Two water tanks, 55 kg of water at most, stand on this shelf in a cleaning robot. From the machine's centre (x forward, y left):

- 25 mm square posts at x −215 and 225, y ±265; 25 mm wide tubes beneath join them all round, with another across at x 5.
- M5 screws at x −115 and 125, y ±265.
- An upright panel in front, from x 237.5.
- Tank sumps, 90 mm across, at (120, ±131).
- Two 4 mm ribs with 30 mm tabs at (−72, −92) and (−72, −182).
- A fan: three M6 on a 152 mm circle about (−275, −155), at 60°, 180° and 300°.
- A 500 N lifting actuator, 34 mm across, through (−318, 62); M6 at x −363 and −273, y 47 and 77.
- Grommet holes: 80 mm at (−312, −22), 50 mm at (−280, 190).
- A 32 mm exhaust pipe at (−253, −259).

The rear covers are rounded in plan. Yearly need: 150.

One flat plate can carry everything, so I laser cut it from 4 mm aluminium 5052-H32, which needs no paint in the damp. It is notched round the four posts with 2 mm to spare and ends 1 mm short of the front panel.

Under the tanks the frame supports it every 220 mm, so the hard case is the tail, which overhangs the rear tube. The actuator's 500 N acts 90 mm behind that tube: 45 N m. Spread over only 200 mm of width, a 4 mm plate sees 84 MPa, well under the 160 MPa at which this temper yields at the least; soft 5052 would not do.

The tail runs to x −380, 17 mm past the last actuator screw, and its corners are cut back for the rounded covers. The sump holes are 102 mm, so the tanks drop in with 6 mm all round. The actuator's hole is 36 mm and keeps it upright. The exhaust pipe stands partly outside the edge, so its 40 mm hole becomes an open bite.

The part in FreeCAD (millimetres):

```python
"""Tank shelf."""

import math
import FreeCAD as App
import Part
from FreeCAD import Vector

SIDES = (1, -1)  # left, right
SHELF_T = 4
TAB_L = 30
TAB_PLAY = 0.6
TUBE = 25
POST_X, POST_Y = (-215, 225), 265
MID_X = sum(POST_X) / 2
SHELF_SCREWS = (-120, 120)  # along the side tubes, from their middle
SHELF_TAIL = -380
GROMMET_HOLE, HOSE_HOLE, HOSE_GROMMET = 50, 80, (-312, -22)
SHELF_GROMMETS = [(-280, 190)]
PANEL_X = POST_X[1] + TUBE / 2
FORK = 48
BRACKET_HOLES = (30, 21)
ROPE_X, ROPE_Y = -318, 62
TANK_Y = 131
TANK = (380, 228, 372)
SUMP_X = 120
SUMP_D = 90
RECOVERY_W = 240
RECOVERY_Y = (TANK[1] - RECOVERY_W) / 2 - TANK_Y
RIB_X = -72
RIB_PITCH = 90
FAN_X = -275
FAN_Y = -155
FAN_PCD = 152
EXHAUST_TURN = -78
EXHAUST_R = 106
EXHAUST_HOLE = 40
CLEAR = {3: 3.4, 4: 4.5, 5: 5.5, 6: 6.6, 8: 9, 10: 10.5}  # clearance holes


def polar(r, turn, x=0.0, y=0.0):
    return x + r * math.cos(math.radians(turn)), y + r * math.sin(math.radians(turn))


def circle_of(pcd, count, start=0.0, x=0.0, y=0.0):
    return [polar(pcd / 2, start + 360 * k / count, x, y) for k in range(count)]


def grid_of(dx, dy, x=0.0, y=0.0):
    return list(dict.fromkeys((x + i * dx / 2, y + j * dy / 2) for i in SIDES for j in SIDES))


def outline(corners):
    """A closed face through corners (u, v, radius)."""
    arcs = []
    for before, corner, after in zip(corners[-1:] + corners[:-1], corners, corners[1:] + corners[:1]):
        u, v, radius = corner
        tip = Vector(u, v, 0)
        back = (Vector(before[0], before[1], 0) - tip).normalize()
        ahead = (Vector(after[0], after[1], 0) - tip).normalize()
        half_angle = back.getAngle(ahead) / 2
        reach = radius / math.tan(half_angle)
        middle = tip + (back + ahead).normalize() * (radius / math.sin(half_angle) - radius)
        arcs.append((tip + back * reach, middle, tip + ahead * reach))
    edges = []
    for arc, following in zip(arcs, arcs[1:] + arcs[:1]):
        edges.append(Part.Arc(*arc).toShape())
        edges.append(Part.LineSegment(arc[2], following[0]).toShape())
    return Part.Face(Part.Wire(edges))


def pierce(d, spots):
    """Cutters for round holes through the shelf."""
    return [Part.makeCylinder(d / 2, SHELF_T + 2, Vector(x, y, -1)) for x, y in spots]


BRACKET_SPREAD = FORK + 2 * BRACKET_HOLES[1]
ROPE_BRACKET_BOLTS = grid_of(BRACKET_SPREAD, BRACKET_HOLES[0], ROPE_X, ROPE_Y)
EXHAUST_AT = polar(EXHAUST_R, EXHAUST_TURN, FAN_X, FAN_Y)
SHELF_BOLTS = [(MID_X + along, side * POST_Y) for along in SHELF_SCREWS for side in SIDES]
FAN_FEET = circle_of(FAN_PCD, 3, 60, FAN_X, FAN_Y)
TANK_RIBS = grid_of(0, RIB_PITCH, RIB_X, RECOVERY_Y)

edge, inner, rear, front = POST_Y + TUBE / 2, POST_Y - TUBE / 2 - 2, POST_X[0] + TUBE / 2 + 2, POST_X[1] - TUBE / 2 - 2
half = [(PANEL_X - 1, inner, 3), (front, inner, 2), (front, edge, 3), (rear, edge, 3), (rear, inner, 2), (-310, inner, 40), (SHELF_TAIL, 165, 40)]
shelf = outline(half + [(c[0], -c[1], c[2]) for c in half[::-1]]).extrude(Vector(0, 0, SHELF_T))

cutters = pierce(SUMP_D + 12, grid_of(0, 2 * TANK_Y, SUMP_X))
slot_l, slot_w = TAB_L + TAB_PLAY, SHELF_T + TAB_PLAY
for x, y in TANK_RIBS:
    cutters.append(Part.makeBox(slot_l, slot_w, SHELF_T + 2, Vector(x - slot_l / 2, y - slot_w / 2, -1)))
cutters += pierce(CLEAR[5], SHELF_BOLTS)
cutters += pierce(CLEAR[6], ROPE_BRACKET_BOLTS + FAN_FEET)
cutters += pierce(36, [(ROPE_X, ROPE_Y)])  # keeps the actuator upright
cutters += pierce(HOSE_HOLE, [HOSE_GROMMET])  # suction hose
cutters += pierce(EXHAUST_HOLE, [EXHAUST_AT])
cutters += pierce(GROMMET_HOLE, SHELF_GROMMETS)

result = shelf.cut(cutters)
Part.show(result)
```
